In a motor's holding brake, a friction disc must turn with the shaft yet slide freely along it. The hub between them is yours.

Measure from the hub's front end, which rests on a shaft shoulder of 18 mm. A circlip holds the rear end at 12 mm. The seat is 14.98 mm across, with a 5 × 5 × 10 parallel key that stands 2 mm out of it. The disc lies between 6.5 and 10.7 mm. It is 4 mm thick, of brittle resin-bonded lining, 55 mm outside, and rubs from 37 mm outward; its hole will be made to suit your hub. Behind it is a steel plate with a 37 mm bore that does not turn.

The brake holds 3 N m. At assembly the disc is pushed over the hub from behind, unseen. Dry, with some brake dust. 6,000 a year.

The lining is the weak partner, so the spline is as large as the 37 mm bore allows: 36 mm over 18 teeth, 32.6 mm at their root. At 3 N m the flanks share about 173 N. The teeth overlap by 1.4 mm, of which the 0.3 mm rounds on the corners of hub and disc leave about 1.1 mm to bear. On a 4 mm disc that is 173 / (18 × 1.1 × 4) = 2.2 MPa if all the teeth carry.

Such a shape, the same along its length, suits pressing and sintering. Teeth and keyway come out of the die, and only the 15 mm bore is ground.

Chamfers of 0.8 mm on the teeth at both ends help the disc find its way on. They stop 0.3 mm short of the tips, and that flat spares the punch a sharp edge.

The keyway is 2.3 mm deep, 0.3 more than the key stands out, so the bore and not the key centres the hub.

CAD program (FreeCAD, mm):

```python
"""Brake hub."""

import math
import FreeCAD as App
import Part
from FreeCAD import Vector

HUB_SEAT = 15
KEY = 5
KEY_HUB_DEPTH = 2.3
DISC_OD = 55
HUB_LENGTH, SPLINE_TEETH, SPLINE_ROOT, SPLINE_TIP = 12, 18, 32.6, 36
SPLINE_ROOT_WIDTH = 3.6
SPLINE_TIP_WIDTH = 2
SPLINE_R = 0.3
SPLINE_LEAD_IN, SPLINE_LAND = 0.8, 0.3  # the teeth's ends find the disc; a flat spares the punch's edge


def polar(radius, degrees):
    return radius * math.cos(math.radians(degrees)), radius * math.sin(math.radians(degrees))


def turned(points, degrees):
    """Corners (x, y, radius) turned about the origin."""
    c, s = polar(1, degrees)
    return [(x * c - y * s, x * s + y * c, radius) for x, y, radius in points]


def mirrored(half):
    return [*half, *[(x, -y, radius) for x, y, radius in half[::-1]]]


def outline(corners):
    """A face through rounded corners (x, y, radius)."""
    points = [Vector(x, y, 0) for x, y, radius in corners]
    arcs = []
    for i, (x, y, radius) in enumerate(corners):
        corner = points[i]
        back = (points[i - 1] - corner).normalize()
        ahead = (points[(i + 1) % len(points)] - corner).normalize()
        inward = (back + ahead).normalize()
        half_angle = back.getAngle(ahead) / 2
        setback = radius / math.tan(half_angle)
        middle = corner + inward * (radius / math.sin(half_angle) - radius)
        arcs.append((corner + back * setback, middle, corner + ahead * setback))
    edges = []
    for i, (start, middle, end) in enumerate(arcs):
        edges.append(Part.Arc(start, middle, end).toShape())
        edges.append(Part.LineSegment(end, arcs[(i + 1) % len(arcs)][0]).toShape())
    return Part.Face(Part.Wire(edges))


def spline_corners():
    """The hub's teeth."""
    root, tip = SPLINE_ROOT / 2, SPLINE_TIP / 2
    foot, crest = SPLINE_ROOT_WIDTH / 2, SPLINE_TIP_WIDTH / 2
    tooth = mirrored([(math.sqrt(root**2 - foot**2), -foot, SPLINE_R), (math.sqrt(tip**2 - crest**2), -crest, SPLINE_R)])
    return [c for k in range(SPLINE_TEETH) for c in turned(tooth, 360 * k / SPLINE_TEETH)]


def spline_lead_ins():
    """What the chamfers take off both ends of the hub's teeth."""
    foot = SPLINE_TIP / 2 - SPLINE_LAND
    nose = foot - 1.5 * SPLINE_LEAD_IN
    rings = []
    for z, low, high in ((0, nose, foot), (HUB_LENGTH - SPLINE_LEAD_IN, foot, nose)):
        base = Vector(0, 0, z)
        ring = Part.makeCylinder(DISC_OD / 2, SPLINE_LEAD_IN, base).cut(Part.makeCone(low, high, SPLINE_LEAD_IN, base))
        # the cone's seam lies in a gap between teeth
        ring.rotate(Vector(0, 0, 0), Vector(0, 0, 1), 180 / SPLINE_TEETH)
        rings.append(ring)
    return rings


hub = outline(spline_corners()).extrude(Vector(0, 0, HUB_LENGTH))
for ring in spline_lead_ins():
    hub = hub.cut(ring)
hub = hub.cut(Part.makeCylinder(HUB_SEAT / 2, HUB_LENGTH))
hub = hub.cut(Part.makeBox(HUB_SEAT / 2 + KEY_HUB_DEPTH, KEY, HUB_LENGTH, Vector(0, -KEY / 2, 0)))

result = hub.removeSplitter()
Part.show(result)
```
